Four corner posts carry the cabinet of a floor-standing lapping machine. Eight equal members tie them together, four at the bottom and four at the top.

- The posts' inner faces stand 1,044 mm apart. Each member fits between two of them.
- The cabinet's skin lies flat on its outside. The floor plate lies on the bottom four, the deck on the top four.
- At the top front member, a nut 8.7 mm across stands 2 mm out of the skin's back, and its screw 0.5 mm further. It sits 466 mm from the middle of the span and 47.5 mm below the deck.
- A truck lifts the 1,450 kg machine under two bottom members. That is 7.1 kN on each; the forks may stand anywhere, so count it at mid-span.
- Indoors, with some oil about.
- 480 a year.

The rail has to tie two posts, give skin and plates a flat seat, and survive the forks. I saw it from 60 x 60 x 4 mm square tube in mild steel, 1,044 mm long, weld it in and paint it with the frame.

With half the machine at mid-span, bending is 7.1 kN x 1.044 m / 4 = 1.9 kN·m. The tube's section modulus is about 14,500 mm³, so the stress is near 130 MPa, against a yield of 235 MPa.

For welding, the outer wall has one 12 mm vent. I place it 466 mm from the middle and 17.5 mm below the axis, where it also takes the nut behind the skin: 2.5 mm of nut and screw disappear in a 4 mm wall. So one rail serves all eight places.

The part in OpenSCAD (millimetres):

```openscad
// Frame rail, drawn upright: Z runs along it from the middle of the span, +X points down and -Y out to the skin.
// The vent for welding lies where, on the top front rail, it clears the nut behind the skin. That nut holds the cup of the main switch (ISOLATOR, CUP).

$fn = 96;
eps = 0.01;

function polar(r, angle) = [r * cos(angle), r * sin(angle)];
function circle_of(count, r, start = 0) =
    [for (k = [0 : count - 1]) polar(r, start + 360 * k / count)];

TABLE_Z = 920;
COVER_T = 1.5;
DECK_T = 20;
DECK_TOP_Z = TABLE_Z - COVER_T;
DECK_Z = DECK_TOP_Z - DECK_T;

// frame
TUBE = 60;
TUBE_WALL = 4;
TUBE_R = 8;
POST_AT = 552;
TUBE_VENT = 12;

ISOLATOR_X = 466;
ISOLATOR_Z = 782;
CUP_SCREWS = circle_of(4, 69);
RAIL_VENT = [DECK_Z - TUBE / 2 - ISOLATOR_Z - CUP_SCREWS[1][1], ISOLATOR_X];

module oblong(w, h, r) {
    offset(r = r)
        square([w - 2 * r, h - 2 * r], center = true);
}

module frame_tube(length) {
    linear_extrude(height = length, center = true)
        difference() {
            oblong(TUBE, TUBE, TUBE_R);
            oblong(TUBE - 2 * TUBE_WALL, TUBE - 2 * TUBE_WALL, TUBE_R - TUBE_WALL);
        }
}

difference() {
    frame_tube(2 * POST_AT - TUBE);
    rotate([90, 0, 0])
        translate(RAIL_VENT)
            cylinder(d = TUBE_VENT, h = TUBE / 2 + eps);
}
```
